The front half of an oval locket, a polished gold-coloured lid. Datum: body centre on the seam plane; x along the body, y toward the catch, z into this half.

- Matches a back half of 32 x 25 mm at the seam, whose lip stands 0.04 mm behind the seam plane.
- Carries a soldered rim, 0.5 mm thick, 31.4 x 24.4 mm oval cut straight along the hinge at y = -11.55, face at z = 0.
- Hinge axis: y = -12.3, z = 0. Tubes of 1.4 mm: the centre one (x to ±2.35) is soldered here, the outer ones (to ±6.8) turn past.
- Opens 180° against a flat on the back, in the plane y = -12.3.
- A sprung knob, 0.9 mm across, stands free with its inner edge at y = 12.16, z = 1.40. Closing may push it out 0.16 mm; shut, it stays pushed 0.04 mm.
- A thumbnail lifts the lid beside the knob.
- Thumb load 20 N; height up to 3 mm; mass up to 2.5 g.
- 10,000 a year.

The mass limit asks for thin sheet, and the rim and hinge for a metal that solders. I draw the shell from 0.35 mm brass C260 and gold plate it; it weighs about 2 g. The wall opens 5° toward the mouth so that it leaves the die. A dome rising 10° from the shoulder stiffens the middle against the thumb.

A ledge 0.5 mm above the seam plane sets the rim's height, and the lip stops 0.04 mm short of that plane, so the rims meet first.

A round cradle of 0.75 mm radius clears the 1.4 mm tubes by 0.05 mm. The flat beside it, in the plane of the axis, meets the back's flat at 180°.

For the knob I grind a groove 1.2 mm wide with its floor at y = 12.32, which gives the 0.16 mm push. It ends in a crest, and a 45° ramp above it takes the knob's pressure. Only 0.09 mm of wall remains outside the rim there, so grinding follows soldering. The nail notch is 0.35 mm deep, centred 4 mm from the knob.

The part in CadQuery (millimetres):

```python
"""Front shell. With the groove and the ramp for the knob."""

from math import cos, radians, sin, tan
import cadquery as cq

LENGTH, WIDTH = 32, 25
A, B = LENGTH / 2, WIDTH / 2
SHELL_T = 0.35
WALL_LEAN = 5
SHOULDER_R, SHOULDER_Z = 0.8, 0.85
CROWN = 10  # slope of the dome at the shoulder; the back is domed like the front
SEAM_GAP = 0.08
NAIL_X, NAIL_W, NAIL_DEPTH = 4, 3.5, 0.35  # nail notch beside the catch, in each half
SHOULDER_Y = B - SHOULDER_R / cos(radians(WALL_LEAN)) - SHOULDER_Z * tan(radians(WALL_LEAN))
DOME_R = SHOULDER_Y / sin(radians(CROWN)) + SHOULDER_R
HALF = SHOULDER_Z + SHOULDER_R + SHOULDER_Y * tan(radians(CROWN / 2))  # seam to crown
SOLDER_GAP = 0.05
RIM_T = 0.5
RIM_INSET = 0.3
SEAT_INSET = RIM_INSET - SOLDER_GAP / 2  # the rim lies on a ledge in the wall, which sets its height
TUBE_D, TUBE_SUNK = 1.4, 0.2  # the axis lies so far inside the outline
HINGE_GAP = 0.05  # solder on one half, running clearance on the other; set with shims while soldering
HINGE_Y = TUBE_SUNK - B
CRADLE_R = TUBE_D / 2 + HINGE_GAP
GROOVE_W, CREST_ANGLE, RAMP = 1.2, 30, 45  # the crest lies so far up the shoulder, and the ramp leans so far off the groove
CREST_Y, CREST_Z = SHOULDER_Y + SHOULDER_R * cos(radians(CREST_ANGLE)), SHOULDER_Z + SHOULDER_R * sin(radians(CREST_ANGLE))


def dish(inset=0, skirt=0):
    """The solid within the face of a shell, or inset from it; skirt carries the wall on past the seam."""

    def shoulder(angle):
        r = SHOULDER_R - inset
        return SHOULDER_Y + r * cos(radians(angle)), SHOULDER_Z + r * sin(radians(angle))

    def dome(angle):
        r = DOME_R - inset
        return r * cos(radians(angle)), HALF - DOME_R + r * sin(radians(angle))

    mouth = B - inset / cos(radians(WALL_LEAN)) + skirt * tan(radians(WALL_LEAN))
    body = (
        cq.Workplane("YZ")
        .moveTo(0, -skirt)
        .lineTo(mouth, -skirt)
        .lineTo(*shoulder(WALL_LEAN))
        .threePointArc(shoulder((WALL_LEAN + 90 - CROWN) / 2), shoulder(90 - CROWN))
        .threePointArc(dome(90 - CROWN / 2), (0, HALF - inset))
        .close()
        .revolve(360, (0, 0), (0, 1))
    )
    stretch = cq.Matrix([[(A - inset) / (B - inset), 0, 0, 0], [0, 1, 0, 0], [0, 0, 1, 0]])
    return cq.Workplane(obj=body.val().transformGeometry(stretch))


def half_shell(nail_x):
    """A dish with the seat of the rim, the cradle and flat of the hinge, and a nail notch."""
    seat = cq.Workplane("XY").ellipse(A - SEAT_INSET, B - SEAT_INSET).extrude(RIM_T)
    hinge = cq.Workplane("YZ", origin=(0, HINGE_Y, 0))
    cradle = hinge.circle(CRADLE_R).extrude(A, both=True)
    # the flats of both halves are the open stop
    flat = hinge.center(-TUBE_D / 2, 0).rect(TUBE_D, 2 * HALF).extrude(A, both=True)
    notch = (
        cq.Workplane("XZ")
        .center(nail_x, NAIL_DEPTH - CRADLE_R)
        .slot2D(NAIL_W + 2 * CRADLE_R, 2 * CRADLE_R)
        .extrude(-WIDTH)
    )
    return (
        dish(skirt=-SEAM_GAP / 2)
        .cut(dish(SHELL_T))
        .cut(seat)
        .cut(cradle.union(flat))
        .cut(notch)
    )


groove = (
    cq.Workplane("YZ")
    .polyline([
        (CREST_Y, 0),
        (CREST_Y, CREST_Z),
        (CREST_Y - HALF * tan(radians(RAMP)), CREST_Z + HALF),
        (B + SHOULDER_R, CREST_Z + HALF),
        (B + SHOULDER_R, 0),
    ])
    .close()
    .extrude(GROOVE_W / 2, both=True)
)

result = half_shell(NAIL_X).cut(groove)
```
